The control column of a printer needs a smooth dark front around its touch screen and two pockets, one for the stop button and one for a card. From the lower left corner of the free face, which is 216 mm wide and 821.5 mm high with a 25 mm radius at the upper right, the screen's raised front spans 12 to 206 mm across and 119.5 to 463.5 mm up. It has 3 mm corners and stands 3 mm out of a body that is 4 mm wider at each side and 6 mm taller at each end. The screen weighs 0.95 kg, passes through the column with 1 mm to spare all round, and is held by this front alone. Along the right and the top the column's edge is rounded by 6 mm, so the flat of the face ends 5.7 mm short there. The pockets span 14 to 82 mm and 103 to 203 mm across, both 13.5 to 101.5 mm up, with 6 mm corners. A coloured strip ends at the left edge; 300 a year, indoors.

A smooth front wants no joints between screen and pockets, so I make it in one piece. Black acrylic is glossy and coloured right through, and a laser leaves clean edges on it. At 3 mm thick it lies flush with the screen's front.

The sheet is 213 mm wide, which leaves a 3 mm gap to the coloured strip, and it follows the 25 mm corner. The screen's window is 194.4 × 344.4 mm, 0.2 mm clear all round. The screen's body overlaps it from behind by 3.8 mm at the sides and 5.8 mm at top and bottom, and that border is where the two are bonded.

The pocket openings match the pockets exactly. The narrowest strip of acrylic, beside the screen, is 8.8 mm wide. The column backs its outer 4 mm, and the screen hangs on its inner 3.8 mm. The screen's 9.3 N on 4960 mm² of border makes 0.002 MPa, and a push of 50 N, taken by one side's 3.8 × 344 mm alone, makes 0.04 MPa. An elastic adhesive bears about 1 MPa.

The sheet overhangs the flat of the column by 5.7 mm at the right and the top, and the wedge behind it is 4 mm open at the edge. Bonded to the flat alone, the strip to the right of the screen would hang free, as the column's opening for the screen reaches 0.7 mm past the end of the flat. So I fill the wedge with black elastic adhesive along both edges when the sheet is bonded on, and wipe it flush with the sheet's edge. That takes about 6.5 mL a piece, and the screen goes in when it has set. The filling backs the strip beside the screen over 5 mm, so the same push of 50 N on 5 × 344 mm makes 0.03 MPa in it.

CAD program (build123d, mm):

```python
"""Cover glass, in the machine's coordinates: x to the right, y to the back, z up.
The lower left corner of the free face lies at x = 606, y = 35, z = 1030.5."""

import math
from build123d import *

WAIST = 1028.5
TOP = 1855
SEAM = 2
ROOF_R = 28
FACE = 32
GLASS = 3
SHELL_DRAFT = 3
SHELL_Y = FACE + GLASS
COVER_GLASS_X = (609, 822)
SCREEN_X, SCREEN_Z = (614, 816), (1144, 1500)
STOP_POCKET_X, CARD_POCKET_X, POCKET_Z = (620, 688), (709, 809), (1044, 1132)
ADD = Mode.ADD
CUT = Mode.SUBTRACT
EAST = (1, 0, 0)
REAR = (0, 1, 0)
UP = (0, 0, 1)
AXES = {"x": EAST, "y": REAR, "z": UP}


def across(axis, at):
    """The sketch plane square to an axis. Its coordinates are (y, z), (x, z) or (x, y)."""
    return {"x": Plane.YZ.offset(at), "y": Plane.XZ.offset(-at), "z": Plane.XY.offset(at)}[axis]


def outline(plane, points):
    """A sketch of a polygon; a third number rounds that corner."""
    corners = []
    for before, here, after in zip([points[-1], *points], points, [*points[1:], points[0]]):
        at = Vector(*here[:2])
        if len(here) < 3:
            corners.append([at])
            continue
        a, b = (Vector(*before[:2]) - at).normalized(), (Vector(*after[:2]) - at).normalized()
        half = math.acos(a.dot(b)) / 2
        leg = here[2] / math.tan(half)
        corners.append([at + a * leg, at + (a + b).normalized() * (here[2] / math.sin(half) - here[2]), at + b * leg])
    edges = [Edge.make_three_point_arc(*c) for c in corners if len(c) > 1]
    edges += [Edge.make_line(c[-1], n[0]) for c, n in zip(corners, [*corners[1:], corners[0]]) if (c[-1] - n[0]).length > 1e-6]
    return plane * Face(Wire(edges))


def prism(axis, start, end, points, mode=ADD):
    extrude(outline(across(axis, start), points), amount=end - start, dir=AXES[axis], mode=mode)


def rect(u0, u1, v0, v1, r=0):
    return [(u, v, r) if r else (u, v) for u, v in ((u0, v0), (u1, v0), (u1, v1), (u0, v1))]


def wider(span, by):
    return span[0] - by, span[1] + by


def pattern(axis, start, end, outlines, mode=ADD):
    extrude([outline(across(axis, start), points) for points in outlines], amount=end - start, dir=AXES[axis], mode=mode)


UPPER = WAIST + SEAM
POCKETS = [rect(*STOP_POCKET_X, *POCKET_Z, 6), rect(*CARD_POCKET_X, *POCKET_Z, 6)]

with BuildPart() as p:
    # The right and top edges overhang the column's rounded edge; the wedge behind them is filled with black elastic adhesive
    top = TOP - SHELL_DRAFT
    prism("y", FACE, SHELL_Y, [(COVER_GLASS_X[0], UPPER), (COVER_GLASS_X[1], UPPER), (COVER_GLASS_X[1], top, ROOF_R - SHELL_DRAFT), (COVER_GLASS_X[0], top)])
    pattern("y", FACE, SHELL_Y, [*POCKETS, rect(*wider(SCREEN_X, -3.8), *wider(SCREEN_Z, -5.8), 3)], CUT)

result = p.part
```
